This wheel turns a toy drone's propeller and carries it. Heights in mm above ground, on the rotor axis; 400,000 a year.

- Pinion: nylon, module 0.3, 14 teeth, 20°, shift +0.2, 12.65 away, from 26.4 to 29.8. Ratio 5 to 1.
- Shaft: 1.48 steel, knurled from 32 to 38, ending at 41.
- Upper bearing: top face at 26. Leave 0.35 of float; at rest the wheel may touch only the inner ring, 2.6 across.
- Body deck: 33.1 to 34, with a 6.4 hole.
- Propeller: its socket opens at 39.5 and closes at 49.1, 4.0 across with two flats 3.0 apart at the closed end, opening out by draft. A 1.4 x 5 screw holds it from above, head seated at 50.3; the screw must not carry torque.

Torque is 4.2 mN·m, or 12.9 when the motor stalls. Every tenth of a gram counts, and it runs dry.

The ratio fixes 70 teeth, with a shift of -0.2 to match the pinion. A stalled motor puts 12.9 / 10.5 = 1.2 N on them, plus friction, so a 2 mm face in acetal is enough, and acetal runs dry on nylon. Teeth and shaft bore lie in one mould half, so that they run true.

Gear and propeller carrier are one piece, so no second joint has to pass the torque. The hub rises through the deck's hole with about 0.6 of room all round. Above 39.5 it becomes a driver with two flats, 0.1 smaller than the socket. The flats take the torque and leave the screw only the lift.

The shaft's bore is 1.44 and ends at 41, and the screw's pilot hole goes on above it.

To save weight the disc is thinned to a 0.9 web with six holes. Below, a small cone 2.4 across touches only the bearing's inner ring.

The model, in CadQuery:

```python
"""Main gear."""

import math
import cadquery as cq

DRAFT, DEEP_DRAFT = 0.7, 0.55  # degrees, on bosses, ribs and bores, and on the deep ones of the drives
SCREW_D = 1.4
PILOT = 0.8  # of the screw's diameter
MODULE = 0.3
GEAR_TEETH = 70
SHIFT = 0.2
BACKLASH = 0.06
END_FLOAT = 0.35
SHAFT_D = 1.48
SHAFT_L = 30
SHAFT_Z = 11
PRESS = 0.04
TOWER_Z = (12.5, 26)
GEAR_Z = 27
GEAR_W = 2
GEAR_RECESS = 18.2
HUB_D, DRIVER_D, DRIVER_FLATS, DRIVER_TOP = 5.2, 4.1, 3.1, 49  # the gear's hub, and its end inside the propeller
PROP_Z = 39.5


def polar(r, angle):
    return (r * math.cos(math.radians(angle)), r * math.sin(math.radians(angle)))


def peg(d, tip, root, draft=DRAFT):
    """A boss, pin or core pin along z: d across at its tip, wider toward its root."""
    height = abs(root - tip)
    wide = d + 2 * height * math.tan(math.radians(draft))
    base, along = cq.Vector(0, 0, tip), cq.Vector(0, 0, math.copysign(1, root - tip))
    return cq.Workplane(obj=cq.Solid.makeCone(d / 2, wide / 2, height, base, along))


def seat(d, floor, mouth, lead=0.3):
    """A parallel bore with a lead-in chamfer at its mouth."""
    bore = cq.Workplane("XY", origin=(0, 0, floor)).circle(d / 2).extrude(mouth - floor)
    return bore.union(peg(d, mouth - math.copysign(lead, mouth - floor), mouth, 40))


def rib(length, width, tip, root, draft=DRAFT):
    """A rib, length along x: its size at the tip, wider toward its root."""
    more = 2 * abs(root - tip) * math.tan(math.radians(draft))
    return (
        cq.Workplane("XY", origin=(0, 0, tip))
        .rect(length, width)
        .workplane(offset=root - tip)
        .rect(length + more, width + more)
        .loft(ruled=True)
    )


def tooth_outline(teeth, shift, z):
    """Involute spur teeth of 20 degrees, one tooth on the x axis."""
    angle = math.radians(20)
    pitch = MODULE * teeth / 2
    base, tip, root = pitch * math.cos(angle), pitch + MODULE * (1 + shift), pitch - MODULE * (1.25 - shift)
    thick = MODULE * (math.pi / 2 + 2 * shift * math.tan(angle)) - BACKLASH / 2

    def half(r):
        roll = math.acos(min(base / r, 1))
        return math.degrees(thick / (2 * pitch) + math.tan(angle) - angle - math.tan(roll) + roll)

    middle = (root + tip) / 2
    outline = cq.Workplane("XY", origin=(0, 0, z)).moveTo(*polar(root, -half(root)))
    for k in range(teeth):
        mid = 360 * k / teeth
        if k:
            outline = outline.lineTo(*polar(root, mid - half(root)))
        outline = (
            outline.threePointArc(polar(middle, mid - half(middle)), polar(tip, mid - half(tip)))
            .lineTo(*polar(tip, mid + half(tip)))
            .threePointArc(polar(middle, mid + half(middle)), polar(root, mid + half(root)))
        )
    return outline.close()


def driver(top):
    """The end of the gear's hub with its two flats, which keep all torque off the propeller's screw."""
    return peg(DRIVER_D - 0.2, top, PROP_Z, DEEP_DRAFT).intersect(rib(8, DRIVER_FLATS - 0.2, top, PROP_Z))


web = GEAR_Z + 0.9
hole = peg(4.7, GEAR_Z, web).val()
holes = cq.Workplane("XY").polarArray(6.1, 0, 360, 6).eachpoint(lambda loc: hole.moved(loc))

result = (
    tooth_outline(GEAR_TEETH, -SHIFT, GEAR_Z)
    .extrude(GEAR_W)
    .cut(peg(GEAR_RECESS, web, GEAR_Z + GEAR_W, 5))
    .cut(holes)  # lightening holes
    .union(peg(HUB_D - 0.2, PROP_Z, web, DEEP_DRAFT))
    .union(peg(2.4, TOWER_Z[1] + END_FLOAT, GEAR_Z, 45))  # nose that rests on the bearing's inner ring when there is no thrust
    .union(driver(DRIVER_TOP))
    .faces(">Z")
    .edges()
    .chamfer(0.3)
    .cut(seat(SHAFT_D - PRESS, SHAFT_Z + SHAFT_L, TOWER_Z[1] + END_FLOAT, 0.15))
    .cut(peg(PILOT * SCREW_D - 0.1, SHAFT_Z + SHAFT_L - 0.1, DRIVER_TOP, 0.5))
)
```
